Four sprockets drive the endless track of a small crawler, so 20 are needed a year. The track has plates at 40 mm pitch, eight to a turn. Each plate has two openings for teeth, and a third tooth can enter the gap to the next plate, all evenly spaced. From the metal hub's face, which is the datum, two 4 mm dowels stand out 3.5 mm, 8.5 mm either side of the axis, and the 6 mm axle ends at 3.5 mm. An M3 screw in the axle's end, with a 9 x 0.8 mm washer, keeps the sprocket on and must not crush it. The openings are centred 2.5 mm from the hub's face, and there is 10 mm of room outward. A jam can put 3.5 N m on one sprocket. The plates arrive slightly askew when the body twists.

Eight plates with three tooth places each make 24 teeth. At this volume ABS printing suits the shape, and since the hub takes the shaft, the plastic only meets dowels.

The disc is 5.5 mm thick with its roots at 49.5 mm radius, just inside the pitch radius of 320/2π = 51 mm. Teeth for the gaps reach 56 mm and those for the openings 54 mm. All thin to between 2 and 3 mm at the tip, so that a skewed plate finds its way on.

3.5 N m is 69 N at the pitch radius. If one long tooth took it all at its tip, its root, about 9.6 x 3.8 mm, would see 8 MPa. The worst place is 1.3 mm below the tip, where 90 N mm on 3.4 x 2.5 mm makes 19 MPa; ABS printed flat bears about 30 MPa. With the 0.2 mm of play that the washer leaves, the dowels press with 206 N each on 4 x 3.3 mm, which is 16 MPa.

The washer should seat on the steel of the axle's end. A 2 mm recess would bring its floor level with that end and leave nothing for the print's error: a floor only 0.1 mm proud puts the screw's load on the plastic. The recess is therefore 2.2 mm deep, and its floor lies 0.2 mm below the axle's end. Eight triangular windows save material and leave 14 mm spokes. It is printed on the face that meets the hub, so that the recess opens upward and its floor comes out flat, with the tapered teeth on supports. The ends of the dowel holes are short bridges, with 0.3 mm to spare over the dowels.

The model, in CadQuery:

```python
"""Sprocket. Its outer face lies at z = 0. Each track plate takes two short teeth, and a long one enters the gap to the next."""

import math
import cadquery as cq

FIT = 0.3  # play on printed faces
AXLE_D = 6
AXLE_HALF = 67
SPROCKET_R, SPROCKET_SHORT_R, SPROCKET_ROOT_R, SPROCKET_RIM_R = 56, 54, 49.5, 43
SPROCKET_FACE, SPROCKET_T, SPROCKET_TIP_T = 69, 5.5, 2
SPOKES, SPOKE_BAR, WINDOW_R = 8, 14, 39.5
END_WASHER_D = 9
WASHER_PLAY = 0.2  # from the recess's floor to the axle's end, so that the washer seats on steel
DOWEL_D = 4
DOWEL_OUT = 3.5
DOWEL_R = 8.5
DOWELS = [(0, DOWEL_R), (0, -DOWEL_R)]

taper = (SPROCKET_T - SPROCKET_TIP_T) / 2
sprocket = (
    cq.Workplane("XZ")
    .polyline([(0, 0), (SPROCKET_RIM_R, 0), (SPROCKET_R + 0.5, taper), (SPROCKET_R + 0.5, SPROCKET_T - taper), (SPROCKET_RIM_R, SPROCKET_T), (0, SPROCKET_T)])
    .close()
    .revolve(360, (0, 0, 0), (0, 1, 0))
)

outline = cq.Workplane("XY").circle(SPROCKET_ROOT_R).extrude(SPROCKET_T)
for tip, nose, starts in ((SPROCKET_R, 1.6, (0,)), (SPROCKET_SHORT_R, 3.2, (1, 2))):
    foot, cheek = (SPROCKET_ROOT_R - 1.5, 5.7), (tip - nose / 2, nose * math.sin(math.radians(60)))
    tooth = (
        cq.Workplane("XY")
        .moveTo(*cheek)
        .threePointArc((tip, 0), (cheek[0], -cheek[1]))
        .lineTo(foot[0], -foot[1])
        .lineTo(*foot)
        .close()
        .extrude(SPROCKET_T)
    )
    for start in starts:
        for i in range(SPOKES):
            outline = outline.union(tooth.rotate((0, 0, 0), (0, 0, 1), (start * 120 + i * 360) / SPOKES))

half = math.pi / SPOKES
apex = SPOKE_BAR / 2 / math.sin(half)
window = (
    cq.Workplane("XY")
    .polyline([(apex, 0), *((WINDOW_R, s * (WINDOW_R - apex) * math.tan(half)) for s in (-1, 1))])
    .close()
    .extrude(SPROCKET_T)
    .edges("|Z")
    .fillet(1.2)
)
for i in range(SPOKES):
    outline = outline.cut(window.rotate((0, 0, 0), (0, 0, 1), (180 + i * 360) / SPOKES))

result = (
    sprocket.intersect(outline)
    .faces("<Z")
    .workplane(origin=(0, 0, 0))
    .cboreHole(AXLE_D + FIT, END_WASHER_D + 2 * FIT, SPROCKET_FACE - AXLE_HALF + WASHER_PLAY)
    .faces(">Z")
    .workplane(origin=(0, 0, SPROCKET_T))
    .pushPoints(DOWELS)
    .hole(DOWEL_D + FIT, DOWEL_OUT + FIT)
)
```
